Seven optical filters, 12.5 mm across and 4 mm thick, lie in pockets 4.8 mm deep in a 60 mm wheel. Their centres are on a 44 mm circle at 45° steps from 0°, and the place at 315° stays shut for dark readings. On each filter lies an O-ring, 10.5 × 1 mm. We need the cover that keeps all of them in and presses the rings, yet lets any filter be changed later. The wheel has four M2 threads on a 24 mm circle, the first at 22.5°, and a hub of 14 mm. Each filter needs 10 mm clear, and stray reflections must be low. A small motor turns the wheel, so the cover should be light. It works in dry air; 40 a year.

One flat disc can hold all seven filters, so there is a single part to lift off when one is changed. It is cut by laser from 1 mm 5052 sheet, which weighs only a few grams, then tumbled and anodised black against reflections.

Lying flat on the wheel, it leaves 4.8 − 4 = 0.8 mm for each 1 mm O-ring. That 20% squeeze holds the glass down in its pocket, and the disc itself doesn't touch it.

The seven openings are 10 mm, as the light asks. That is less than the O-rings' 10.5 mm bore, so each ring is covered all round. The eighth place has no opening, and the sheet helps to keep it dark.

The outside matches the wheel's 60 mm. The middle hole is 14.4 mm and passes the hub with 0.2 mm all round, and the four screw holes are 2.4 mm for M2. All screws sit inside the filter circle, so the rim is held only by the sheet's own stiffness.

The part in build123d (millimetres):

```python
"""Filter retainer."""

import math
from collections import namedtuple
from build123d import *

OPTIC_X = 22  # radius of the circle through the filters' centres
FILTER_WHEEL_D = 60
PLACES = 8
FILTER_CLEAR = 10
BANDS = (315, 400, 500, 675, 870, 940, 1020)
RETAINER_R = 12
RETAINER_T = 1
LOW = (Align.CENTER, Align.CENTER, Align.MIN)


def section(*corners):
    """Half section of a turned piece, from corners (diameter, z) or (diameter, z, chamfer)."""
    plain_corners, points = [Vector(c[0] / 2, c[1]) for c in corners], []
    for k, (corner, at) in enumerate(zip(corners, plain_corners)):
        beside = (plain_corners[k - 1], plain_corners[(k + 1) % len(corners)])
        points += [at + (other - at).normalized() * corner[2] for other in beside] if len(corner) > 2 else [at]
    return outline([(p.X, p.Y) for p in points], Plane.XZ)


def outline(corners, plane=Plane.XY):
    """Closed outline through corners (u, v) or (u, v, radius)."""
    turn = sum(a[0] * b[1] - a[1] * b[0] for a, b in zip(corners, [*corners[1:], corners[0]]))
    with BuildSketch(plane) as sketch:
        Polygon(*[c[:2] for c in (corners if turn > 0 else corners[::-1])], align=None)
        for u, v, radius in [c for c in corners if len(c) > 2]:
            fillet(sketch.vertices().sort_by_distance((u, v, 0))[0], radius)
    return sketch.sketch


def polar(radius, angle):
    return radius * math.cos(math.radians(angle)), radius * math.sin(math.radians(angle))


def on_top(points, z):
    return [Pos(x, y, z) for x, y in points]


def circle(diameter, count, start=0):
    return [polar(diameter / 2, start + 360 * k / count) for k in range(count)]


Drilled = namedtuple("Drilled", "at d depth kind through pitch sink")


def plain(places, d, depth, through=True, sink=0):
    return [Drilled(at, d, depth, "plain", through, 0, sink) for at in places]


def drill(holes):
    """Cuts the holes in the piece that is being built; blind ones end in the drill's point."""
    tools = []
    for hole in holes:
        core, bottom = hole.d - hole.pitch, -hole.depth - 3 * hole.pitch
        mouth = [(hole.sink, 0), (hole.d, (hole.d - hole.sink) / 2)] if hole.sink else [(hole.d, 0)]
        pilot = [(core, -hole.depth), (core, bottom)] if hole.pitch else []
        end = [(0, -hole.depth)] if hole.through else [*pilot, (0, bottom - 0.3 * core)]
        tools.append(hole.at * Solid.revolve(section((0, 0), *mouth, (hole.d, -hole.depth), *end).face(), 360, Axis.Z))
    if tools:
        add(tools, mode=Mode.SUBTRACT)


FILTERS = circle(2 * OPTIC_X, PLACES)[:len(BANDS)]  # the last place stays shut, for the dark reading
RETAINER_SCREWS = circle(2 * RETAINER_R, 4, 22.5)

with BuildPart() as retainer:
    Cylinder(FILTER_WHEEL_D / 2, RETAINER_T, align=LOW)
    for places, d in (([(0, 0)], 14.4), (FILTERS, FILTER_CLEAR), (RETAINER_SCREWS, 2.4)):
        drill(plain(on_top(places, RETAINER_T), d, RETAINER_T))

result = retainer.part
```
